Wanted: the side wall of an electronics cabinet on a robot's back, the same part for left and right. Datum: the tower's rear face at deck height.
- The cabinet's back panel is 1.9 mm aluminium and is welded to this part's edge. Its inner face stands 154.35 mm behind the datum up to 801 mm height. There it turns with a 40 mm radius into a slope that would meet the tower 957 mm up.
- The front edge runs along the tower and must not touch it.
- A plastic pad stands in the same plane on the deck. Its edge runs from 45 mm behind the datum at deck height to the tower at 47 mm height.
- The tower's plastic foot cover laps over the lower front corner, 3 to 6 mm outside this wall. Its rear edge slopes from 135 mm behind the datum at the deck up to the tower at about 135 mm height. It may hide a gap beside the pad, but must not cover the air opening.
- Two fans draw up to 128 m³/h in through both side walls together. A pierced grille is cut to follow the opening, with a 9 mm border, and is fixed inside.
- 200 a year, powder coated, dry halls.

Nothing here needs a bend. A flat laser-cut blank in 1.9 mm 5052-H32 matches the back panel for welding, and being flat it serves both sides.

The rear and upper edges follow the back panel's inner face, so the two sheets meet in a corner seam. The front edge keeps 0.4 mm from the tower. The lower front corner is cut away from 78 mm behind the tower at the bottom edge to 94 mm height, with a 26 mm radius, which clears the plastic pad. The gap of about 30 mm that this leaves lies behind the foot cover.

The air opening is 74 mm wide and 665 mm high, with its upper end cut nearly along the roof's slope and R9 corners. That is about 46,000 mm² on each side. At 128 m³/h the air passes both openings at 0.4 m/s, before the grille's bars take their share. At least 23 mm of sheet stays in front of the opening and 56 mm behind it, room for the grille's border.

The model, in CadQuery:

```python
"""Cabinet side. Drawn flat in (y, z): y runs to the robot's rear, z up from the floor.
The brief's datum, the tower's rear face at deck height, lies at y = 180, z = 311."""

import math
import cadquery as cq

SEAM = 0.4
TOWER_Y = (8, 180)
ARCH_Y = (-29, 218)
ARCH_TOP = 375
CABINET_SLOPE_Z = (1113, 1271)
CABINET_T = 1.9
VENT = ((204, 1092), (278, 1022), (278, 427), (230, 427), (204, 458))
MAST_Y = 108
MAST_SECTION = (60, 80)
TRAY_T = 6.35
CABINET_POST = 180
TRAY_FACE = MAST_Y + MAST_SECTION[1] / 2 + TRAY_T
CABINET_BACK = TRAY_FACE + CABINET_POST + CABINET_T
DECK_Z = 311


(low, high), front = CABINET_SLOPE_Z, TOWER_Y[1]
drop = CABINET_T * math.tan(math.atan2(CABINET_BACK - front, high - low) / 2)
y0, z0 = CABINET_BACK - CABINET_T, low - drop
y1, z1 = front - CABINET_T, high - drop

side = (
    cq.Workplane("XY")
    .polyline([
        (y0, DECK_Z + 4),
        (y0, z0),
        (front + 3, z1 + (z0 - z1) * (front + 3 - y1) / (y0 - y1)),
        (front + SEAM, z1 - 8),
        (front + SEAM, ARCH_TOP + 30),
        (ARCH_Y[1] + 40, DECK_Z + 4),
    ])
    .close()
    .extrude(CABINET_T)
    .edges(cq.selectors.NearestToPointSelector((y0, z0, CABINET_T / 2)))
    .fillet(42 - CABINET_T)
    .edges(cq.selectors.NearestToPointSelector((front + SEAM, ARCH_TOP + 30, CABINET_T / 2)))
    .fillet(26)
)
vent = cq.Workplane("XY").polyline(VENT).close().extrude(CABINET_T).edges("|Z").fillet(9)

result = side.cut(vent)
```
